In a pull-apart terminal block, this contact joins a fixed wire, under an M4 screw, to a blade on the removable plug, at up to 15 A. From the screw's axis and the strip's seat, the blade is 8 mm wide, fills 8.3 to 9.8 mm out and enters to 6.5 mm deep; the well round it runs from 6.2 to 13.6 mm out, 10.6 mm deep and 8.4 mm wide at its foot. One blade should pull out with roughly 7 N, and 27,000 contacts a year are required.

One strip can be terminal and spring at once if it is phosphor bronze. I stamp it 8 mm wide from 0.6 mm strip, form it on the multi-slide and tin it. Its section is 4.8 mm², so 15 A is about 3 A/mm².

From the screw it runs flat, then folds down into the well as a U. The first leg's face stands at 8.3 mm and backs the blade. The second leans in and leaves a free gap of 1.15 mm, so the 1.5 mm blade pushes it out by 0.35. Its top flares away as a lead-in.

With both legs and the U's floor bending, that takes about 0.35 x 15,800 / 386 = 14 N (a bending stiffness of 15,800 N mm², and 386 mm³ for the shape of the U). Two faces at a friction of 0.2 then give just under 6 N to pull, about 1 N short of the 7. Before the strip is tooled, the free gap must close to 1.07 mm: the blade then pushes the leg out by 0.43, which takes 17.6 N and gives 7 N to pull, to be checked on samples. The contact lies 2.7 mm down, so the blade passes it by nearly 4 mm.

The part in FreeCAD (millimetres):

```python
"""Terminal socket. Its free leg is drawn into the blade. The screw's axis is at x = -11, the strip's seat at z = 0."""

import FreeCAD as App
import Part
from FreeCAD import Vector
from math import atan2, cos, degrees, radians, sin, tan

M4_CLEAR = 4.5
SPRING_STRIP = 0.6
SPRING_STRIP_R = 1.2
STRIP_W = 8
UNIT_SCREW_X = -11
SOCKET = [(-16, 0.3), (-3, 0.3), (-3, -10), (1.5, -10), (-1.5, -2.4), (0.6, -0.2)]


def turned(point, angle, about):
    """A point turned anticlockwise about another."""
    u, v, a = point[0] - about[0], point[1] - about[1], radians(angle)
    return about[0] + u * cos(a) - v * sin(a), about[1] + u * sin(a) + v * cos(a)


def polar(radius, angle, centre):
    return turned((centre[0] + radius, centre[1]), angle, centre)


def bearing(start, end):
    return degrees(atan2(end[1] - start[1], end[0] - start[0]))


def line(*points):
    """A straight edge in the XZ plane."""
    return Part.LineSegment(*[Vector(x, 0, z) for x, z in points]).toShape()


def arc(*points):
    """An edge in the XZ plane, through three points."""
    return Part.Arc(*[Vector(x, 0, z) for x, z in points]).toShape()


def strip(path, t, r):
    """The section of a bent strip: path runs along its middle from corner to corner, r is the inside radius."""
    headings = [bearing(a, b) for a, b in zip(path, path[1:])]
    sides = []
    for side in (1, -1):
        edges = []
        last = polar(side * t / 2, headings[0] + 90, path[0])
        for corner, before, after in zip(path[1:], headings, headings[1:]):
            turn = (after - before + 180) % 360 - 180
            entry = polar(-(r + t / 2) * tan(radians(abs(turn) / 2)), before, corner)
            centre = polar(r + t / 2, before + (90 if turn > 0 else -90), entry)
            start = polar(side * t / 2, before + 90, entry)
            edges.append(line(last, start))
            last = turned(start, turn, centre)
            edges.append(arc(start, turned(start, turn / 2, centre), last))
        edges.append(line(last, polar(side * t / 2, headings[-1] + 90, path[-1])))
        sides.append(edges)
    first, final = [
        line(polar(t / 2, heading + 90, point), polar(t / 2, heading - 90, point))
        for point, heading in ((path[0], headings[0]), (path[-1], headings[-1]))
    ]
    return Part.Face(Part.Wire(sides[0] + [final] + sides[1][::-1] + [first]))


section = strip(SOCKET, SPRING_STRIP, SPRING_STRIP_R)
socket = section.translated(Vector(0, -STRIP_W / 2, 0)).extrude(Vector(0, STRIP_W, 0))
bore = Part.makeCylinder(M4_CLEAR / 2, SPRING_STRIP + 2, Vector(UNIT_SCREW_X, 0, -1))

result = socket.cut(bore)
Part.show(result)
```
